Design the turning base of a ride-on truck's tiller, 300 a year. It sits on top of an upright spindle, whose 24.8 mm spigot comes up through it, and turns 40 degrees each way, 2 mm above a plastic deck with a 140 mm opening that it should hide. Two upright steel cheeks stand on it, 52 mm apart inside, reaching from 70 mm behind the axis to 40 mm ahead. A 12 mm stop pin hangs down from it, 60 mm ahead of the axis. A cover with an inside radius of about 96 mm goes over everything and is held by M5 screws 80 mm to either side. A rider may pull 300 N on a grip that is up to 290 mm from the axis, which puts 1450 N on the stop pin, about 9 mm below the base's underside.

Everything here stands on or hangs from one plane, so a flat disc is enough. I laser-cut it from 6 mm S355, which welds well to spindle, cheeks and stop pin.

The diameter of 180 mm covers the deck's opening by 20 mm all round and still leaves about 6 mm to the cover. In the middle a 25 mm bore slips over the spigot and centres it for welding. The stop pin's hole is 12.3 mm, just loose enough to push the pin in before it is welded. The rider's 1450 N would press the hole with only 1450/(12 x 6) = 20 MPa if they acted within the plate, but they act 9 + 3 = 12 mm below its middle and tilt the pin. Even without the weld's help, the edge of that hole then sees 20 x (1 + 6 x 12/6) = about 260 MPa, which is still below the 355 MPa at which S355 yields.

The two screw holes are threaded M5 in the plate itself, which gives 6 mm of thread and saves nuts that nobody could reach from below. They are drilled after welding, so that the cover fits.

The part in build123d (millimetres):

```python
"""Tiller disc."""

from build123d import *

SIDES = (-1, 1)  # right, left
PLATE = 6
WELD_PLAY = 0.3
DISC_D = 180
TURN_STOP_R = 60
TURN_STOP_D = 12
COWL_SCREWS = [(0, s * 80) for s in SIDES]
X, Y, Z = Vector(1, 0, 0), Vector(0, 1, 0), Vector(0, 0, 1)


def disc(d, at=(0, 0)):
    return Face(Wire.make_circle(d / 2, Plane((*at, 0))))


def pad(faces, axis, lo, hi, mode=Mode.ADD, at=Location()):
    """Extrudes a sketch along an axis from lo to hi. The sketch's u, v are y, z for "x"; x, z for "y"; x, y for "z"."""
    lo, hi = sorted((lo, hi))
    plane, way = {"x": (Plane.YZ.offset(lo), X), "y": (Plane.XZ.offset(-lo), Y), "z": (Plane.XY.offset(lo), Z)}[axis]
    sketch = Sketch([face.moved(at * plane.location) for face in (faces if isinstance(faces, list) else [faces])])
    extrude(sketch, hi - lo, dir=(at * Pos(way)).position - at.position, mode=mode)


def cut(faces, axis, lo, hi, at=Location()):
    pad(faces, axis, lo, hi, Mode.SUBTRACT, at)


def holes(d, points, axis, lo, hi, at=Location()):
    cut([disc(d, p) for p in points], axis, lo, hi, at)


with BuildPart() as p:
    pad(disc(DISC_D) - disc(25), "z", 0, PLATE)
    holes(5, COWL_SCREWS, "z", 0, PLATE)
    holes(TURN_STOP_D + WELD_PLAY, [(TURN_STOP_R, 0)], "z", 0, PLATE)

result = p.part
```
